- Clamps a pump impeller onto its shaft under one central screw, and keeps water out of the screw hole.
- Datum: the flat nose of the impeller's hub, 34 mm across with a 22.2 mm bore. A keyway 4.8 mm wide opens through it and reaches 13.4 mm from the axis. Positive is away from the shaft.
- The shaft ends at -1 mm and its key at -0.2 mm. Neither may take the clamping force.
- A rubber gasket, 28 mm bore, 34 mm outside and 1.5 mm thick, lies on the nose. It should be squeezed by about a fifth and no more.
- Screw: 3/8-16 (9.5 mm) with a flange 20.6 mm across, tightened to 15 N m.
- A 13 x 1.5 mm O-ring seals under the screw's flange.
- It sits in the impeller's inlet, in water up to 105 °C and 12 bar, and turns at 1,750 rpm.
- 2,000 a year.

The screw must hold the impeller by metal, while two soft seals see only a set squeeze.

- **Collar:** 28 mm across and 1.2 mm high. It stands on the hub's nose inside the gasket and leaves that 1.5 mm rubber a 1.2 mm gap, a 20% squeeze.
- **Clamping:** the screw pulls with about 15/(0.2 × 0.0095) = 7.9 kN. The collar bears on some 217 mm² of the nose, so the pressure is 7,900/217 = 36 MPa.
- **O-ring groove:** 13 to 17 mm across and 1.15 mm deep, a 23% squeeze. The 20.6 mm flange covers it and seats on metal on both sides.
- **Body:** 6.5 mm thick in all, with a 10 mm bore. The rim slopes from 34 to 24 mm across, which still leaves a full seat for the flange.

Stainless 316 does not rust in the water, where rust would spoil both sealing faces. Every face is round one axis, so it is turned from bar, O-ring groove included.

The model, in FreeCAD:

```python
"""Impeller washer."""

import FreeCAD as App
import Part
from FreeCAD import Vector

NOSE_D = 34
STOP_H = 1.2
STOP_D = 28
WASHER_T, WASHER_RIM, WASHER_BORE, WASHER_GROOVE = 6.5, 4.5, 10, (13, 17, 1.15)  # O-ring groove under the screw's flange: inner wall, outer wall, depth


def outline(corners):
    """A face through corners (u, v)."""
    points = [Vector(u, v, 0) for u, v in corners]
    return Part.Face(Part.makePolygon(points + points[:1]))


def ring(bore, outside, length, start=0):
    """The half section of a plain ring."""
    return outline([(start, bore / 2), (start + length, bore / 2), (start + length, outside / 2), (start, outside / 2)])


inner, outer, deep = WASHER_GROOVE
washer = outline([(0, WASHER_BORE / 2), (0, STOP_D / 2), (STOP_H, STOP_D / 2), (STOP_H, NOSE_D / 2), (WASHER_RIM, NOSE_D / 2), (WASHER_T, 12),
                  (WASHER_T, WASHER_BORE / 2)]).revolve(Vector(0, 0, 0), Vector(1, 0, 0), 360)
groove = ring(inner, outer, -deep, WASHER_T).revolve(Vector(0, 0, 0), Vector(1, 0, 0), 360)
washer = washer.cut(groove)  # for the screw's O-ring

result = washer
Part.show(result)
```
